- A camera on a robot's forearm must look forward over the gripper. This part houses it. Datum: the forearm tube's top face (75 mm wide) and its front end.
- Four M3 studs stand on the tube 32 mm either side of the middle, 13 and 43 mm back from the end.
- The camera, itself sealed to IP67, is screwed into a plate 56 x 36 x 2.5 mm that closes the box's front. Its axis is 28.5 mm above the tube. The plate has M2.5 screws 24 mm to each side of that axis and 14 mm above and below it.
- The lead, 2.5 mm thick, comes from a cable chain that ends 64 mm back; it enters 17.5 mm above the tube in a 6.5 mm grommet, 12 mm long.
- The gripper turns just ahead. Beyond the tube's end, stay at least 9.5 mm above its top face, and end within 30 mm, plate included.
- Rain, hosing and knocks. 100 a year.

At 100 a year a hollow box with an undercut foot isn't worth a mould, so I print it in PA12 powder, which needs no supports and takes knocks.

The body is 56 x 36 x 90 mm with 2 mm walls, its top crowned by 2.5 mm. It begins 1 mm ahead of the cable chain and ends 27 mm beyond the tube, so with the plate it stops at 29.5 mm. A hollow neck lifts its floor 10.5 mm above the tube, which clears the turning gripper by 1 mm.

The foot is a 3.5 mm flange, 72 mm wide, over the four studs. The back wall is 12 mm thick, to hold the grommet over its whole length. Inside, the corners are rounded to 14 mm. That leaves solid nylon for four 3.5 mm holes, where brass inserts for the front screws are set with heat.

The plate has no gasket, so hose water can get in, and in a closed box it would stand behind the plate when the forearm points down. The sealed camera bears that, but the water could freeze there. So the floor has a notch on the middle line, 4 mm wide and running 4 mm back from the box's front edge, which drains it right down to the plate; a hole further back would leave a puddle.

The part in build123d (millimetres):

```python
"""Camera box. x runs across the forearm, y up from its middle line and z forward: the tube's top face is y = 32.5, and its front end z = 405."""

import math
from build123d import *

CLEAR = {2.5: 2.9, 3: 3.4, 4: 4.5, 5: 5.5, 6: 6.6, 8: 9}  # clearance holes
TUBE_H = 65
CAMERA_W = 56
CAMERA_H = 36
CAMERA_Y = 61
CAMERA_Z0 = 342
CAMERA_Z1 = 432
CAMERA_CROWN = 2.5
CAMERA_SCREWS = [(sx * 24, sy * 14) for sx in (1, -1) for sy in (1, -1)]
CAMERA_FEET = [(sx * 32, z) for sx in (1, -1) for z in (362, 392)]
CAMERA_WAY_Y, CAMERA_WAY_D, CAMERA_BACK = 50, 6.5, 12
CAMERA_DRAIN = 4  # the notch's width and length


def outline(*corners, plane=Plane.XY):
    """A flat face from its corners (x, y); a third number rounds that corner."""
    runs = []
    for k, (x, y, *radius) in enumerate(corners):
        here = Vector(x, y)
        a, b = [(Vector(c[0], c[1]) - here).normalized() for c in (corners[k - 1], corners[(k + 1) % len(corners)])]
        if radius and radius[0]:
            half = math.radians(a.get_angle(b)) / 2
            back = radius[0] / math.tan(half)
            runs.append([here + a * back, here + (a + b).normalized() * (radius[0] / math.sin(half) - radius[0]), here + b * back])
        else:
            runs.append([here])
    edges = []
    for run, following in zip(runs, runs[1:] + runs[:1]):
        if len(run) == 3:
            edges.append(Edge.make_three_point_arc(*run))
        if (following[0] - run[-1]).length > 1e-6:
            edges.append(Edge.make_line(run[-1], following[0]))
    face = Face(Wire(edges))
    return plane * (face if face.normal_at().Z > 0 else -face)


def rounded(x0, y0, x1, y1, radius=0, plane=Plane.XY):
    return outline((x0, y0, radius), (x1, y0, radius), (x1, y1, radius), (x0, y1, radius), plane=plane)


def level(z):
    return Plane.XY.offset(z)


def holes(places, diameter, z0, z1, plane=Plane.XY):
    """Round holes at (x, y) on the plane, from z0 to z1 along its normal."""
    add([Solid.make_cylinder(diameter / 2, abs(z1 - z0), Plane(plane.from_local_coords((x, y, min(z0, z1))), plane.x_dir, plane.z_dir)) for x, y in places], mode=Mode.SUBTRACT)


ABOVE = Plane((0, 0, 0), x_dir=(1, 0, 0), z_dir=(0, -1, 0))  # places are (x, z); its normal points down
BESIDE = Plane.YZ  # places are (y, z)

w, floor, foot = CAMERA_W / 2, CAMERA_Y - CAMERA_H / 2, TUBE_H / 2
with BuildPart() as part:
    extrude(rounded(-w, floor, w, floor + CAMERA_H, 0, level(CAMERA_Z0)), CAMERA_Z1 - CAMERA_Z0)
    with BuildSketch(BESIDE):
        with BuildLine():
            ThreePointArc((floor + CAMERA_H, CAMERA_Z0), (floor + CAMERA_H + CAMERA_CROWN, (CAMERA_Z0 + CAMERA_Z1) / 2), (floor + CAMERA_H, CAMERA_Z1))
            Line((floor + CAMERA_H, CAMERA_Z1), (floor + CAMERA_H, CAMERA_Z0))
        make_face()
    extrude(amount=w, both=True)
    extrude(rounded(2 - w, 354, w - 2, 400, 0, ABOVE.offset(-floor)), floor - foot)
    extrude(rounded(-w - 8, 354, w + 8, 400, 3, ABOVE.offset(-foot - 3.5)), 3.5)
    extrude(rounded(2 - w, floor + 2, w - 2, floor + CAMERA_H - 2, 14, level(CAMERA_Z0 + CAMERA_BACK)), CAMERA_Z1 - CAMERA_Z0, mode=Mode.SUBTRACT)
    extrude(rounded(6 - w, 358, w - 6, 396, 5.2, ABOVE.offset(-floor)), floor - foot, mode=Mode.SUBTRACT)
    extrude(rounded(-CAMERA_DRAIN / 2, CAMERA_Z1 - CAMERA_DRAIN, CAMERA_DRAIN / 2, CAMERA_Z1, 0, ABOVE.offset(-floor - 2)), 2, mode=Mode.SUBTRACT)  # drains the box down to its front plate
    holes([(x, CAMERA_Y + y) for x, y in CAMERA_SCREWS], 3.5, CAMERA_Z1 - 8, CAMERA_Z1)
    holes([(0, CAMERA_WAY_Y)], CAMERA_WAY_D, CAMERA_Z0, CAMERA_Z0 + CAMERA_BACK + 1)
    holes(CAMERA_FEET, CLEAR[3], -foot - 3.5, -foot, ABOVE)

result = part.part
```
